A fixed valve feeds air to a seed drum, 172 mm in diameter, that turns against it at 20 rpm. Angles run from the horizontal, upward positive; positions are (x, z) in mm from the axis.

- The drum's end has 15 ducts of 12 mm at 76 mm radius. Inside 67 mm its face lies 0.05 mm back.
- Vacuum must hold from 185° over the top to -72°; blow air acts at -90°, and a 2 bar cleaning blast at 204°. No duct may join two of them.
- Hose tails on the back: M10 at (0, 40) for vacuum and (0, -40) for blow air; M5 at (-69.4, -30.9) for the blast and (-71.4, 26) for a vacuum bleed.
- A wall stands 45 mm from the drum. Two springs on it at (±62, 0) give 93 N each when 25 mm long, round 6 mm dowels that reach 10.5 mm into the valve.
- Shaft 19.96 mm. Seed dust, no oil. 60 a year.

It rubs dry on the drum, so I make it of acetal. About 4,200 mm² of ring carries the 186 N, only 0.04 N/mm².

The disc is 170 mm across, just inside the drum's edge, and 20 mm thick, which leaves the springs their 25 mm. A groove 10 mm wide and 5 mm deep follows the ducts along the vacuum arc. Straight grooves bring vacuum and blow air out from the M10 ports, and the blast has a plain 4 mm hole.

A duct spans 9.1°. With their round ends, the vacuum and blow grooves are 10.5° apart, and the blast is further off, so no duct bridges two of them.

The disc is turned, its grooves are milled, and its ports are drilled for brass inserts, since hose tails would strip threads in plastic. Dowel holes of 6.5 mm, 12 mm deep, stop it turning but let it tilt and follow the drum. The 20.3 mm bore clears the shaft.

The part in CadQuery (millimetres):

```python
"""Valve plate."""

import math
import cadquery as cq

NEAR, FAR = -1, 1
SIDES = (NEAR, FAR)
BORE = 20
DRUM_D = 172
DUCT_R = 76
VALVE_T, GROOVE_W, GROOVE_DEEP, PORT_R, PIN_R = 20, 10, 5, 40, 62
VACUUM_ARC, RELEASE_AT, BLEED_AT = (-72, 185), -90, 160
PORTS = {10: (12, 8), 5: (8, 4)}  # thread: the length of its brass insert, and the passage behind it
DOWEL_D = 6
WIPER_AT = 204


def polar(r, angle):
    return r * math.cos(math.radians(angle)), r * math.sin(math.radians(angle))


def holes(d, points, depth):
    """Cutters for plain holes, up from the plate's back."""
    return cq.Workplane("XY", origin=(0, 0, -VALVE_T)).pushPoints(points).circle(d / 2).extrude(depth)


def blind(d, points, depth):
    """Cutters for holes that end in the drill's point."""
    drill = (
        cq.Workplane("XZ")
        .polyline([(0, 0), (d / 2, 0), (d / 2, depth), (0, depth + 0.3 * d)])
        .close()
        .revolve(360, (0, 0), (0, 1))
        .val()
    )
    return (
        cq.Workplane("XY", origin=(0, 0, -VALVE_T))
        .pushPoints(points)
        .eachpoint(lambda place: drill.moved(place))
    )


def valve_ports():
    """x, z and thread of the vacuum, release, cleaning and bleed ports."""
    return [(0, PORT_R, 10), (*polar(PORT_R, RELEASE_AT), 10), (*polar(DUCT_R, WIPER_AT), 5), (*polar(DUCT_R, BLEED_AT), 5)]


def valve_grooves():
    """The straight grooves from the vacuum and release ports out to the ducts. The plate's y is the brief's -z."""
    return (
        cq.Workplane("XY")
        .pushPoints([polar((PORT_R + DUCT_R) / 2, -a) for a in (90, RELEASE_AT)])
        .slot2D(DUCT_R - PORT_R + GROOVE_W, GROOVE_W, 90)
        .extrude(-GROOVE_DEEP)
    )


def vacuum_groove():
    """The round-ended groove along the duct circle."""
    start, end = -VACUUM_ARC[1], -VACUUM_ARC[0]
    middle = (start + end) / 2
    inner, outer = DUCT_R - GROOVE_W / 2, DUCT_R + GROOVE_W / 2
    return (
        cq.Workplane("XY")
        .moveTo(*polar(outer, start))
        .threePointArc(polar(outer, middle), polar(outer, end))
        .tangentArcPoint(polar(inner, end), relative=False)
        .threePointArc(polar(inner, middle), polar(inner, start))
        .tangentArcPoint(polar(outer, start), relative=False)
        .close()
        .extrude(-GROOVE_DEEP)
    )


def make_valve_plate():
    """Its face is z = 0. The arc holds vacuum from 185 degrees over the top to -72, the lower groove releases, and a plain hole cleans."""
    r, b = DRUM_D / 2 - 1, BORE / 2 + 0.15
    plate = (
        cq.Workplane("XZ")
        .polyline([(b, 0), (r, 0), (r, 1 - VALVE_T), (r - 1, -VALVE_T), (b + 0.5, -VALVE_T), (b, 0.5 - VALVE_T)])
        .close()
        .revolve(360, (0, 0), (0, 1))
        .cut(vacuum_groove())
        .cut(valve_grooves())
    )
    for x, z, thread in valve_ports():
        length, passage = PORTS[thread]
        plate = plate.cut(blind(thread + 1, [(x, -z)], length + 0.5))
        plate = plate.cut(holes(passage, [(x, -z)], VALVE_T))
    return plate.cut(blind(DOWEL_D + 0.5, [(s * PIN_R, 0) for s in SIDES], 12))


result = make_valve_plate()
```
